Small fitting wanted, 2,400 a year: it connects a polyurethane hose, 6 mm outside and 4 mm inside, to an M6 × 0.75 grease port.

Some ports are in an aluminium block and are 8 mm deep. The others are in plastic end caps, 7.5 mm deep, behind a 1 mm steel scraper with a 6.6 mm hole; there the fitting's shoulder rests on the scraper. Two fittings face each other with 34.8 mm between their shoulders, and a 24 mm length of hose joins them. A flat plate lies 6.5 mm above the port's axis. Grease passes at up to 10 bar, and the hose moves with the carriage without being pulled. Thread sealant is allowed. The fitting must be tightened with a spanner before the hose and the plate go on.

Hexagon brass rod already has the spanner flats, so I saw it and turn one end after the other in C360, which cuts cleanly at this size.

The hexagon is 9 mm across flats. Its corners reach 5.2 mm from the axis, so it clears the plate at 6.5 mm, whichever way its flats end up. It is 5 mm long, which leaves 24.8 mm between two facing hexagons for the 24 mm hose.

The threaded stud is 7 mm long. It doesn't bottom in either port, and still enters the plastic cap by 6 mm behind the scraper. A neck of 4.9 mm under the shoulder gives the thread its run-out. It takes up 1.5 mm of the stud, so 5.5 mm of thread, chamfer included, engages in the cap.

On the hose side, a 4.2 mm stem ends in a 4.8 mm barb, which stretches the 4 mm hose by a fifth and grips behind its step. The tip tapers to 3.6 mm to start the hose. A 2.5 mm bore leaves 1.2 mm of wall at the neck.

The part in CadQuery (millimetres):

```python
"""Grease adapter. Screwed into a port of the aluminium block or of a plastic end cap with thread sealant; the hose is pushed over its barb. Its shoulder is z = 0"""

import math

import cadquery as cq

LEAD_IN = 0.5  # chamfer on the thread's end, and length of the barb's straight land
PORT_D = 6
ADAPTER_AF, ADAPTER_L, ADAPTER_BORE = 9, 5, 2.5  # hose adapter, one in each port
STUD_L, NECK_D, NECK_W = 7, 4.9, 1.5  # its thread for the port, and the thread's relief
STEM_D, STEM_L, BARB_D, BARB_L, BARB_TIP = 4.2, 4, 4.8, 3.5, 3.6
ADAPTER_TIP = ADAPTER_L + STEM_L + BARB_L

stud, barb_at, c = PORT_D / 2, ADAPTER_L + STEM_L, LEAD_IN
turned = (
    cq.Workplane("XZ")
    .polyline([
        (0, -STUD_L), (stud - c, -STUD_L), (stud, c - STUD_L), (stud, -NECK_W), (NECK_D / 2, -NECK_W), (NECK_D / 2, 0),
        (STEM_D / 2, 0), (STEM_D / 2, barb_at), (BARB_D / 2, barb_at), (BARB_D / 2, barb_at + c),
        (BARB_TIP / 2, ADAPTER_TIP), (0, ADAPTER_TIP),
    ])
    .close()
    .revolve(360, (0, 0), (0, 1))
)
adapter = (
    cq.Workplane("XY")
    .polygon(6, ADAPTER_AF / math.cos(math.pi / 6))
    .extrude(ADAPTER_L)
    .union(turned)
    .faces(">Z")
    .workplane()
    .hole(ADAPTER_BORE)
)

result = adapter
```
